This part guards the lower right corner of a pallet truck's drive end against posts and pallets, and any weight in it is welcome, as it presses the drive wheel down. From centreline, floor and the front of the cross-wall behind it, the truck's side is at 400 mm; steel seats at 383 mm have M8 threads 223 mm ahead and 224 up, 49 ahead and 224 up, and 49 ahead and 71 up; the steered wheel sweeps a circle of 135 mm radius centred 184 ahead and 225 out. The hood above has its rim at 325 mm up and 381 out and must slide off forward, a front flap reaches 260 out and down to 131 up, a steel front guard ends 227 out, the side panel's edge slants from 357 up at the cross-wall to 400 up at 58 ahead, the part stays 20 mm off the floor and within 420 mm ahead, and 400 are needed a year.

Weight is useful here, and the shape has a round corner, a sloping foot and a ledge. Grey iron in sand gives all of these in one piece. Welded sheet would need several parts and added ballast. A pattern is affordable at 400 a year.

The wall is 17 mm thick, which fills the space from the seats at 383 mm to the truck's side at 400. It brings about 122 kg for each square metre and takes knocks. The corner has a 105 mm radius. Below 105 mm the front slopes back toward the floor. Under a lip at about 110 mm the lower corner is also set back by some 6 mm. That leaves only 9 to 11 mm of wall there, the weakest place for a knock.

At the top the side wall thickens inward to a ledge at 322 mm, 3 mm under the hood's rim, so the hood slides out over it. The front wall thins to about 13 mm there, and the 13 mm bevel along its top leaves a rim of only some 1.5 mm, which iron may not fill and a knock would chip. The bevel is still 13 mm in the model and must come down to 8 mm, which leaves about 6, before the pattern is made. The front is cut away where the flap sits. Its inner end stands at 230 mm, 3 mm from the front guard. A sand casting can stray by nearly 2 mm over the 153 mm from its seat face, so an end only 1 mm away could strike the guard.

The casting is drawn sideways from the sand, so its edges have 1.5 degrees of draft. Only the three 9 mm screw holes are drilled, in a jig that bears on the rear edge, as that edge stands only 1 mm from the cross-wall. Powder coating finishes it.

CAD program (build123d, mm):

```python
"""Skirt right. Z is up from the floor, -Y is out to the right from the centreline and -X is ahead; the front of the cross-wall lies at X = -376."""

import functools
import math
from build123d import *

CLEAR = {3: 3.4, 4: 4.5, 5: 5.5, 6: 6.6, 8: 9, 10: 11, 12: 13.5, 16: 17.5}
HALF = 400
SKIRT_T = 17
SKIRT_END = 230  # 3 from the front guard, as the casting can stray by nearly 2
SKIRT_CREASE = 105
SKIRT_DRAFT = 1.5
SCOOP_Y, SCOOP_END, SCOOP_DEPTH = 285, -580, 6  # the skirt's lower corner is set back under a ledge
SCOOP_STOPS = {-1: SCOOP_END - 1, 1: -655}  # where the set-back ends along the side; -1 is the right side, built here
SKIRT_HOLES = [(-599, 224), (-425, 224), (-425, 71)]
HOOD_Z = 325
HOOD_HALF = 381
TOP, SIDE, END = Plane.XY, Plane.XZ, Plane.YZ  # sketch planes; their normals are +Z, -Y and +X


def outline(points):
    """A closed outline through (u, v), or (u, v, corner radius)."""
    with BuildSketch() as sketch:
        Polygon(*[p[:2] for p in points], align=None)
        for u, v, radius in (p for p in points if len(p) > 2):
            fillet(sketch.vertices().sort_by_distance((u, v, 0))[0], radius)
    return sketch.sketch


def frame(u0, u1, v0, v1, radius=0):
    return outline([(u, v, radius) if radius else (u, v) for u, v in ((u0, v0), (u1, v0), (u1, v1), (u0, v1))])


def discs(d, points=((0, 0),)):
    with BuildSketch() as sketch:
        with Locations(*points):
            Circle(d / 2)
    return sketch.sketch


def pad(on, sketch, depth, mode=Mode.ADD, taper=0):
    extrude(on * sketch, abs(depth), dir=on.z_dir * math.copysign(1, depth), taper=taper, mode=mode)


def pocket(on, sketch, depth=None):
    """Cuts to a depth along the plane's normal, or through all."""
    pad(on if depth else on.offset(-2500), sketch, depth or 5000, Mode.SUBTRACT)


def drill(on, d, points=((0, 0),), depth=None):
    pocket(on, discs(d, points), depth)


def skirt_plan(z, front, corner, rear, radius):
    return TOP.offset(z) * outline([(front, 0), (front + 14, -corner, radius), (-340, -rear), (-340, 0)])


def skirt_scoop(side):
    """What the lower corner lacks; it fades out along the side."""
    with BuildPart() as kept:
        for z, front in ((15, -753), (SKIRT_CREASE + 20, -786)):
            with BuildSketch(TOP.offset(z)):
                add(outline([(front + SCOOP_DEPTH, 0), (front + 14 + SCOOP_DEPTH, 1.5 * SCOOP_DEPTH - HALF, 105), (SCOOP_END, -HALF - 0.5), (SCOOP_END, 0)]))
        loft(ruled=True)
    with BuildPart() as part:
        pad(SIDE.offset(HALF + 5), frame(-830, SCOOP_STOPS[side], 0, SKIRT_CREASE + 8), SCOOP_Y - HALF - 5, taper=2)
        add(kept.part, mode=Mode.SUBTRACT)
    return part.part


def skirt_block(side):
    """A skirt with its core, lying on the right."""
    with BuildPart() as part:
        loft([skirt_plan(z, front, HALF, HALF, 105) for z, front in ((15, -753), (SKIRT_CREASE, -780), (420, -779))], ruled=True)
        profile = [(-800, 27), (-373, 27), (-373, 358), (-436, 402), (-459, 402), (-462, 346, 42), (-800, 316)]
        pad(SIDE.offset(SKIRT_END), outline(profile), HALF + 1 - SKIRT_END, Mode.INTERSECT, SKIRT_DRAFT)
        skin = [f for f in part.faces() if f.center().Z > SKIRT_CREASE and abs(f.normal_at().Z) < 0.02 and f.center().X < -450 and f.center().Y < -SKIRT_END - 1 and f.area > 8000]
        chamfer([e for f in skin for e in f.edges() if e.bounding_box().min.Z > 300 and e.center().X < -450], 13, 13)
        add(skirt_scoop(side), mode=Mode.SUBTRACT)
    return part.part


def skirt_room():
    inner = HALF - SKIRT_T
    room = [(10, -736, inner, inner, 88), (SKIRT_CREASE, -763, inner, inner, 88), (265, -762, inner, inner, 88), (292, -767, 368.5, 384, 81), (430, -760, 368.5, 384, 81)]
    with BuildPart() as part:
        loft([skirt_plan(*row) for row in room], ruled=True)
        pad(END.offset(-800), outline([(-200, 124), (-264, 128), (-264, 420), (-200, 420)]), 100)  # room for the flap
        pad(END.offset(-800), frame(-HOOD_HALF - 1.5, -200, HOOD_Z - 3, HOOD_Z + 100, 2.5), 460)  # the hood slides out over this ledge
    return part.part


@functools.cache
def skirt_casting(side):
    with BuildPart() as part:
        add(skirt_block(side))
        add(skirt_room(), mode=Mode.SUBTRACT)
    return part.part


with BuildPart() as part:
    add(skirt_casting(-1))
    drill(SIDE, CLEAR[8], SKIRT_HOLES)

result = part.part
```
